We need the turning pipe that joins a pool cleaner to its hose. Heights are from the flat washer it stands and seals on.

An open clip, 2.9 mm thick with a 40.5 mm bore, has its underside at 2.0 and must hold the pipe against a 150 N haul. The pipe turns in two 42.6 mm bearings, at 5.6 to 12.7 and 136 to 146, and is pushed in from above through the upper one. A cap with a 43.2 mm mouth ends at 153.7.

Inside stands a fixed 30 mm pipe, up to 145.7; catches 34 mm across surround it up to 6.3. Keep 2 mm of water passage round it. The owner should see whether silt settles there.

The hose's socket tapers from 37.8 to 36.8 mm over 26 mm and is free behind to 44. A lip of 37 mm lies 1.7 to 2.3 inside its mouth. Suction reaches 0.8 bar, in chlorinated water and sun. 30,000 a year.

The owner has to see into the passage, so the pipe is moulded in clear copolyester in a polished cavity. Two cores meet under the hose spigot, where the bore is narrowest.

The bore starts at 36.6 mm, clear of the catches, and narrows to 34 mm past the end of the inner pipe, which keeps the 2 mm. Outside, the pipe is 42 mm at both bearings, 0.3 mm a side. Between them, from 71 to 132 mm up, it narrows to 40.6 mm.

The clip's groove is 40.2 mm across and 3.3 mm high. The wall there is 1.8 mm, the thinnest that the haul crosses: 150 N on 219 mm² is 0.7 MPa. A chamfer at the foot opens the clip as the pipe goes in.

Above the cap come a narrower neck and a collar of 40.7 mm, which stops the hose. The spigot starts at 168.7 and is 40 mm long, on the standard taper. A groove at its root, 0.6 mm deep and 2.5 mm wide with a ramp, takes the socket's lip.

CAD program (build123d, mm):

```python
"""Outer pipe. It stands along z, and a station is a z: the washer's face, from which heights are counted, is at PIPE_FROM, 232.3."""

import math
from build123d import *

PLAY = 0.2  # a side, between mouldings
CUFF_R = 19
CUFF_TIP_R = 18.5
CUFF_LENGTH = 26
LATCH_DEEP, LATCH_WIDE, LATCH_RAMP = 0.6, 2.5, 1.2  # on and, with a twist, off with about 100 N; it holds a straight 150 N in warm water
WALL = 2.8
BARREL = [(25.5, 289), (33, 332), (23.5, 386)]  # radius, station: the arc of the housing round the pipe; the cap ends at its last point
BARREL_TO = 371
UPPER_NECK_AT = 379
CHAMBER_TO = 229
LOCATOR_FLANGE = 1.5
THRUST_THICK = 1.8
THRUST_AT = CHAMBER_TO + LOCATOR_FLANGE
PIPE_FROM = THRUST_AT + THRUST_THICK
PIPE_R, PIPE_NECK_R, PIPE_BEAD_R, PIPE_BEAD_AT, PIPE_TO = 21, 18.7, 20.35, 398, 441
PIPE_WAIST_R, PIPE_WAIST_FROM, PIPE_WAIST_TO = 20.3, 303, 364  # between the bearings
PIPE_BORE = [(18.3, PIPE_FROM), (17, 380), (15.7, 390), (15.6, 400), (16, PIPE_TO)]
CLIP_AT = 234.3
CLIP_THICK = 2.9
CLIP_CATCH = 0.75


def cuff_r(depth):
    """The standard taper, at a depth from the spigot's root or the socket's mouth."""
    return CUFF_R + (CUFF_TIP_R - CUFF_R) * depth / CUFF_LENGTH


def spigot_side(root, tip):
    """A male cuff from its root to its tip, with the groove for the socket's lip."""
    way, long, ramp = math.copysign(1, tip - root), abs(tip - root), LATCH_WIDE + LATCH_RAMP
    side = [(CUFF_R - LATCH_DEEP, 0), (CUFF_R - LATCH_DEEP, LATCH_WIDE), (cuff_r(ramp), ramp), (cuff_r(long - 1.5), long - 1.5), (cuff_r(long) - 0.6, long)]
    return [(r, root + way * depth) for r, depth in side]


groove_r, groove_from, groove_to = PIPE_R - CLIP_CATCH - 0.15, CLIP_AT - PLAY, CLIP_AT + CLIP_THICK + PLAY
with BuildPart() as pipe:
    with BuildSketch(Plane.XZ):
        Polygon(*PIPE_BORE[::-1], (groove_r, PIPE_FROM), (PIPE_R, PIPE_FROM + 1.2), (PIPE_R, groove_from), (groove_r, groove_from), (groove_r, groove_to),
                (PIPE_R, groove_to + 0.5), (PIPE_R, PIPE_WAIST_FROM - 5), (PIPE_WAIST_R, PIPE_WAIST_FROM), (PIPE_WAIST_R, PIPE_WAIST_TO),
                (PIPE_R, BARREL_TO - WALL), (PIPE_R, UPPER_NECK_AT + 1), (PIPE_BEAD_R, UPPER_NECK_AT + 4), (PIPE_BEAD_R, BARREL[-1][1] + 1),
                (PIPE_NECK_R, BARREL[-1][1] + 3), (PIPE_NECK_R, PIPE_BEAD_AT - 1), (PIPE_BEAD_R, PIPE_BEAD_AT), (PIPE_BEAD_R, PIPE_BEAD_AT + 3),
                *spigot_side(PIPE_BEAD_AT + 3, PIPE_TO), align=None)
    revolve(axis=Axis.Z)

result = pipe.part
```
